At the rear of each track of a pool robot runs an undriven wheel, turning at about 46 rpm in sandy, chlorinated water and carrying up to 240 N when its track jams and both runs pull with 120 N. Measured outward from the seat of its bush's flange, the bush (18 mm outside, 16 mm long behind a 24 mm flange) reaches to −16, the track's inner teeth, 4.2 mm high at 10.45 mm pitch along the middle of its 3 mm band, run from −27 to −0.8, and a row of guide pegs 9.5 mm high from −0.8 to +4.5; the band's inside must run at 35.1 mm radius. The fixed axle is 16 mm thick in the bush, and its 24 mm shoulder at −19.3 stops the hub's inner end. A 42 mm cap seats at +8 and closes over a 20 mm washer and screw, its skirt carrying a 36.8 mm lip from 2.55 to 3.5 mm below that seat; 100,000 wheels a year.

The pitch fixes the rib count: 2π × 36.6 / 10.45 = 22. The ribs stand 4.5 mm above the drum, so the band rests on them and the 4.2 mm teeth stay clear of its floor.

Outboard of the drum a groove goes down to 21 mm radius. The pegs reach only to 25.6 mm, so they guide sideways without touching the bottom. A flange of nearly the band's radius closes the groove outside.

Acetal wears slowly against the track and takes the snap cap. The load is light for its size: 240 N on a 16 × 17 mm bush is 0.9 MPa. The drum is therefore a thin shell of about 2.5 mm on six spokes, which also cools evenly in the mould.

The bush seat is reamed to 18 mm. Six short beads in the outer well catch the cap's lip by 0.5 mm, and slots in the web let the mould reach under them. A split ring forms the groove.

CAD program (CadQuery, mm):

```python
"""Idler. It turns about z, which points outward from the robot's centre plane; the seat of the bush's flange, the brief's datum, is at z = 180."""

from math import radians, tan
import cadquery as cq

WALL = 2.5
LEAST_DRAFT, SHUT_OFF = 0.6, 4  # the last where one half of a mould shuts on the other
LEAD_IN = 0.5
IDLER_R = 35.1
TOOTH = 4.2
IDLER_RIBS = 22
TRACK_Y = 153
DRUM_END = 178.7
FACE_Y = 192
HUB_Y, HUB_END, HUB_D = 161, 180, 23
BUSH_OD = 18
FLANGE_Y = 189
WELL_R, DISH_Y = 18.5, 188  # well under the idler's cap
IDLER_SLOTS = (6, 14.8, 7)


def level(z):
    return cq.Workplane("XY", origin=(0, 0, z))


def shape(corners):
    """A polygon; a third number rounds that corner."""
    sketch = cq.Sketch().face(cq.Wire.makePolygon([cq.Vector(c[0], c[1], 0) for c in corners], close=True))
    for x, y, radius in sorted((c for c in corners if c[2:]), key=lambda c: c[2]):
        sketch = sketch.vertices(cq.selectors.NearestToPointSelector((x, y, 0))).fillet(radius).reset()
    return sketch


def slope(angle):
    return tan(radians(angle))


def turned(profile):
    return cq.Workplane("XZ").placeSketch(shape(profile)).revolve(360, (0, 0, 0), (0, 1, 0))


def around(part, count, start=0):
    """Copies of a part, evenly spaced about z."""
    solid = part.val()
    return cq.Workplane("XY").polarArray(0, start, 360, count).eachpoint(lambda loc: solid.moved(loc))


def rim_ribs(r, count, y0, y1, root, tip):
    """The ribs that the track's teeth lie between."""
    foot, top = r - TOOTH - 1, r
    rib = (
        level(y1)
        .polyline([(foot, -root / 2), (top, -tip / 2), (top, tip / 2), (foot, root / 2)])
        .close()
        .extrude(y0 - y1, taper=0.5)
    )
    return around(rib, count, 180 / count)


def spokes(count, r0, r1, y0, y1):
    rib = level(y0).center((r0 + r1) / 2, 0).rect(r1 - r0, 1.9).extrude(y1 - y0, taper=LEAST_DRAFT)
    return around(rib, count)


HUB_BORE = [(BUSH_OD / 2 + LEAD_IN, HUB_END), (BUSH_OD / 2, HUB_END - LEAD_IN), (BUSH_OD / 2, HUB_Y)]  # reamed


def web_slots(slots, r, floor, top):
    """Slots through the floor of a wheel's bore and up its wall, by which the mould reaches under the beads; above the floor they narrow."""
    count, inner, width = slots
    sections = []
    for z in (floor - 2 * WALL, floor, top - 2.5):
        lean = (z - floor) * slope(SHUT_OFF if z > floor else LEAST_DRAFT)
        outer = r + 0.1 + (top - 2.5 - z) * slope(LEAST_DRAFT)
        near, side = inner + lean, width / 2 - lean
        corners = [(near, -side, z), (outer, -side, z), (outer, side, z), (near, side, z)]
        sections.append(cq.Wire.makePolygon([cq.Vector(*c) for c in corners], close=True))
    return around(cq.Workplane(obj=cq.Solid.makeLoft(sections, True)), count, 180 / count)


def beads(slots, r, floor, top):
    """Short beads of 0.6 in the mouth of a bore, which a cap catches under."""
    count, _, width = slots
    ring = turned([(r + 0.5, top - 0.2), (r, top - 0.2), (r - 0.6, top - 1.5), (r - 0.6, top - 2.5), (r + 0.5, top - 2.5)])
    pad = level(top).center(r, 0).rect(10, width - 0.3 - 2 * (top - floor) * slope(SHUT_OFF)).extrude(-5)
    bead = ring.intersect(pad).solids()
    return around(bead, count, 180 / count)


r, face, y0, groove = IDLER_R - TOOTH - 0.3, IDLER_R - 0.3, TRACK_Y + 0.5, WELL_R + WALL
idler = turned([
    (r - 0.3, y0), (r, DRUM_END), (groove, DRUM_END + 0.15, 1), (groove, DISH_Y - 2.7, 1),
    (face - 7, DISH_Y - 2.5), (face - 3, FLANGE_Y - 0.1), (face, FLANGE_Y),
    (face - 0.1, FACE_Y, 0.8), (face - 4.5, FACE_Y, 1.5), (face - 8, DISH_Y, 3),
    (WELL_R, DISH_Y), (WELL_R - 0.1, HUB_END), *HUB_BORE,
    (HUB_D / 2, HUB_Y), (HUB_D / 2 + 0.2, HUB_END - WALL), (WELL_R - 2, HUB_END - WALL),
    (groove, DRUM_END - WALL), (r - 2.7, DRUM_END - WALL, 1), (r - 2.4, y0),
])
idler = (
    idler
    .union(rim_ribs(IDLER_R, IDLER_RIBS, y0, DRUM_END, 3.3, 3))
    .union(spokes(6, HUB_D / 2 - 1, r - 1.5, DRUM_END - 0.6, HUB_Y + 2))
    .union(beads(IDLER_SLOTS, WELL_R, HUB_END, DISH_Y))
    .cut(web_slots(IDLER_SLOTS, WELL_R, HUB_END, DISH_Y))
)

result = idler
```
